Please design the catch that locks a trolley's folding handle to its frame.

It turns on an 8 mm steel rod fixed across the handle; the free length between the rod's end stops is 254.6 mm. With the handle up, it must grip the frame's top bar, a 16 mm round tube, straight over 216 mm. The bar's centre lies 16.1 mm in front of the rod's and 6.2 mm below it.

Tilting a loaded trolley pulls rod and bar apart with 430 N, and a tug on a stair is sharper still. It must not come open under either. The user closes it by pressing it down and opens it with bare fingers, often cold ones, using at most 40 N.

Handle width scatters a little from frame to frame, and the trolley gets wet. 50,000 a year.

The pull runs straight from bar to rod, so a hook that turns on the rod feels no opening moment from it. That leaves two separate jobs: strong ends for the pull and a soft middle for the snap.

I mould it in PA6-GF30. The hook is 188 mm wide and 4.5 mm thick, and its last 16 mm at each end have no pockets. In the middle 130 mm the crown is 1.2 mm thinner, with a 74 mm slot behind it. Only there does a lip snap under the bar, 30 mm wide and 0.9 mm high, with a ramp. I estimate 20 to 34 N to open it, depending on friction, to be tested on samples.

A flap 184 mm wide, 22 mm long in the middle and up to 36 mm near its rounded ends, leads the hook onto the bar and gives the fingers a hold. The barrel is 252 mm long, which leaves 2.6 mm for the nylon's swelling in the wet and for the scatter in width.

The part in FreeCAD (millimetres):

```python
"""Latch, about its rod, which lies along x, with the front at -y.

It is drawn with the hook's mouth facing down. Shut, it is turned 57 degrees about x from there, and the mouth faces back and down.
"""

import FreeCAD as App
import Part
from FreeCAD import Vector
from math import acos, atan2, cos, floor, hypot, radians, sin, tan

RIB = 1.6
DRAFT = 0.6
SLOPE = tan(radians(DRAFT))
PLAY = 0.2  # in the rod's bore, and round the top bar
TUBE_D = 16
TUBE_R = TUBE_D / 2
EAR_REACH = TUBE_R + 2  # from the centre of the handle's leg; the ears are the rod's end stops
M5_T = 1
UPRIGHT_X = 156
FRAME_TOP = 544
HANDLE_PIVOT = 476
LEG_X = UPRIGHT_X - TUBE_D - M5_T
CRANK, SET_BACK = 20, TUBE_D + PLAY / 2  # the legs pass behind the frame's corners, which stop them
KNEE_Z = SET_BACK / tan(radians(CRANK))
ARCH_R, ARCH_Z = 125, 291
SPLAY = atan2(KNEE_Z - ARCH_Z, LEG_X) + acos(ARCH_R / hypot(LEG_X, KNEE_Z - ARCH_Z))
ROD_D = 8  # latch rod
LATCH_W, LATCH_WALL, BARREL_R, KNUCKLE_R = 188, 4.5, 5.5, 6.5
FLAP_W, FLAP_L, FLAP_T, FLAP_WAIST, FLAP_R, FLAP_FLARE = 184, 45, 3, 22, 17, 33
SLOT_W, SLOT_R = 74, 9
POCKETS, HOOK_END = 4, 16  # coring at each side; it stops short of the hook's ends, which take most of the pull
CORE_D, CORE_L, CORE_AT = 2.5, 12, (-2, 8)  # a hole on the neutral axis cores each end
LATCH_TILT = 57  # when shut, the lip reaches this far under the front of the top bar
LIP_W, LIP_H, LIP_RAMP = 30, 0.9, 16  # only the hook's middle snaps
RELIEF_W, RELIEF = 130, 1.2  # its crown is thinner there, so that it springs
BARREL_PLAY = 1  # at each of the rod's ears: nylon swells, and the bent frame's width scatters
HOOK_R = TUBE_R + PLAY
ROD_RISE = HOOK_R + LATCH_WALL - KNUCKLE_R
ROD_Z = FRAME_TOP - HANDLE_PIVOT + ROD_RISE


def polar(radius, angle):
    """A vector in the YZ plane, its angle measured from y."""
    return Vector(0, radius * cos(radians(angle)), radius * sin(radians(angle)))


BAR = polar(-SET_BACK, -LATCH_TILT) + polar(-ROD_RISE, 90 - LATCH_TILT)


def turned(*outline):
    """A solid of revolution about x, from (x, radius) corners."""
    points = [Vector(x, radius, 0) for x, radius in outline]
    face = Part.Face(Part.makePolygon(points + points[:1]))
    return face.revolve(Vector(0, 0, 0), Vector(1, 0, 0), 360)


def across(width, *outline):
    """A solid centred on the YZ plane, from the edges and wires of its outline there."""
    face = Part.Face(Part.Wire(list(outline)))
    return face.extrude(Vector(width, 0, 0)).translated(Vector(-width / 2, 0, 0))


def upright_edges(shape):
    """The edges along z."""
    return [e for e in shape.Edges if abs(e.tangentAt(e.FirstParameter).z) > 0.99]


def leg_x(z):
    """Half the handle's width at a height, between tube centres."""
    return LEG_X - (z - KNEE_Z) * tan(SPLAY)


def rod_bore(end):
    """The latch's bore: it bears in the hook's ribs and widens through the barrel's ends."""
    radius, hook = (ROD_D + PLAY) / 2, LATCH_W / 2
    wide = radius + (end - hook) * SLOPE
    return turned((-end, 0), (-end, wide), (-hook, radius), (hook, radius), (end, wide), (end, 0))


def end_core(side):
    """The blind hole in one end of the hook."""
    start = LATCH_W / 2 - CORE_L
    return Part.makeCone(
        CORE_D / 2, CORE_D / 2 + CORE_L * SLOPE, CORE_L, Vector(side * start, *CORE_AT), Vector(side, 0, 0)
    )


def latch_pocket(width):
    """Coring from behind. Its roof has round corners and runs out smoothly into the hook."""
    rise = back * (KNUCKLE_R - LATCH_WALL - PLAY)
    spread = 2 * ROD_D * SLOPE
    height = 2 * TUBE_D
    x, y = (width + spread) / 2, BARREL_R + spread / 2
    top_x, top_y = x - height * SLOPE, y - height * SLOPE
    pocket = Part.makeWedge(-x, 0, -y, -top_y, -top_x, x, height, y, top_y, top_x)
    pocket.Placement = App.Placement(Vector(0, -ROD_D / 2, -ROD_D), App.Rotation(Vector(1, 0, 0), 90))
    above = Part.makeBox(4 * TUBE_D, 4 * TUBE_D, 2 * TUBE_D, Vector(-2 * TUBE_D, -2 * TUBE_D, 0))
    above.Placement = App.Placement(rise, App.Rotation(Vector(0, 0, 1), back))
    pocket = pocket.cut(above)
    roof = max(pocket.Faces, key=lambda f: f.CenterOfMass.z)
    return pocket.makeFillet(RIB, [e for e in roof.Edges if e.BoundBox.XLength < width / 2])


barrel_l, outside, back = floor(2 * (leg_x(ROD_Z) - EAR_REACH - BARREL_PLAY)), HOOK_R + LATCH_WALL, polar(1, 90 - LATCH_TILT)
cored = (LATCH_W - SLOT_W) / 2 - HOOK_END - LATCH_WALL
pitch = (cored + RIB) / POCKETS
bore, pocket = rod_bore(barrel_l / 2), latch_pocket(pitch - RIB)
flap_up = polar(1, 180 - FLAP_FLARE)
flap_at = BAR - Vector(0, HOOK_R, 0) + flap_up * LIP_H
under_flap = App.Placement(flap_at, App.Rotation(Vector(0, 0, 1), flap_up))

# Hook over the frame's top bar, relieved and slotted in the middle
crown, knuckle = BAR + back * outside, back * KNUCKLE_R
front = BAR - Vector(0, outside, 0)
heel = Vector(0, -KNUCKLE_R, 0)
latch = across(
    LATCH_W,
    Part.Arc(front, BAR + Vector(0, 0, outside), crown).toShape(),
    Part.makeLine(crown, knuckle),
    Part.Arc(knuckle, Vector(0, 0, -KNUCKLE_R), heel).toShape(),
    Part.makePolygon([heel, BAR, front]),
)
mouth = HOOK_R + 2 * outside * SLOPE
mouth_front, mouth_back = BAR - Vector(0, HOOK_R, 0), BAR + Vector(0, HOOK_R, 0)
top_bar = across(
    2 * LATCH_W,
    Part.Arc(mouth_front, BAR + Vector(0, 0, HOOK_R), mouth_back).toShape(),
    Part.makePolygon([
        mouth_back,
        BAR + Vector(0, mouth, -2 * outside),
        BAR + Vector(0, -mouth, -2 * outside),
        mouth_front,
    ]),
)
relief = Part.makeCylinder(
    TUBE_R, RELIEF_W, BAR + Vector(RELIEF_W / 2, 0, RELIEF + PLAY), Vector(-1, 0, 0)
)
slot_l, slot_h = 2 * (HOOK_R + BARREL_R), 2 * (BAR.z + outside)
slot = Part.makeBox(SLOT_W, slot_l, slot_h, Vector(-SLOT_W / 2, -slot_l / 2, -slot_h / 2))
slot = slot.makeFillet(SLOT_R, upright_edges(slot))
latch = latch.cut(top_bar).cut(relief).cut(slot)

# Flap: finger grip, and lead-in for the hook
left, right = Vector(-FLAP_W / 2, -FLAP_L, 0), Vector(FLAP_W / 2, -FLAP_L, 0)
flap_outline = Part.Wire([
    Part.Arc(right, Vector(0, -FLAP_WAIST, 0), left).toShape(),
    Part.makePolygon([left, Vector(-FLAP_W / 2, 0, 0), Vector(FLAP_W / 2, 0, 0), right]),
])
flap = Part.Face(flap_outline).extrude(Vector(0, 0, FLAP_T))
flap = flap.makeFillet(FLAP_R, [e for e in upright_edges(flap) if e.CenterOfMass.y < -FLAP_L / 2])
flap.Placement = under_flap
latch = latch.fuse(flap)

# The hook's edge is cut back to the flap, but for the lip, which has a ramp
for x in (-LATCH_W / 2, LIP_W / 2):
    cut_back = Part.makeBox((LATCH_W - LIP_W) / 2, TUBE_R, 2 * LIP_H, Vector(x, -TUBE_R / 2, -2 * LIP_H))
    cut_back.Placement = under_flap
    latch = latch.cut(cut_back)
ramp = [Vector(-LIP_W / 2, y, z) for y, z in ((0, 0), (-LIP_RAMP, 0), (0, -LIP_H), (0, 0))]
lip = Part.Face(Part.makePolygon(ramp)).extrude(Vector(LIP_W, 0, 0))
lip.Placement = under_flap
latch = latch.fuse(lip)

# Barrel on the rod, between its ears
latch = latch.fuse(Part.makeCylinder(BARREL_R, barrel_l, Vector(barrel_l / 2, 0, 0), Vector(-1, 0, 0)))

# Bore and coring
latch = latch.cut(bore).cut(end_core(1)).cut(end_core(-1))
latch = latch.cut(Part.makeBox(SLOT_W, ROD_D + PLAY, ROD_D, Vector(-SLOT_W / 2, -(ROD_D + PLAY) / 2, -ROD_D)))
for side in (-1, 1):
    for i in range(POCKETS):
        x = side * (LATCH_W - 2 * HOOK_END - cored) / 2 + (i - (POCKETS - 1) / 2) * pitch
        latch = latch.cut(pocket.translated(Vector(x, 0, 0)))

result = latch.removeSplitter()
Part.show(result)
```
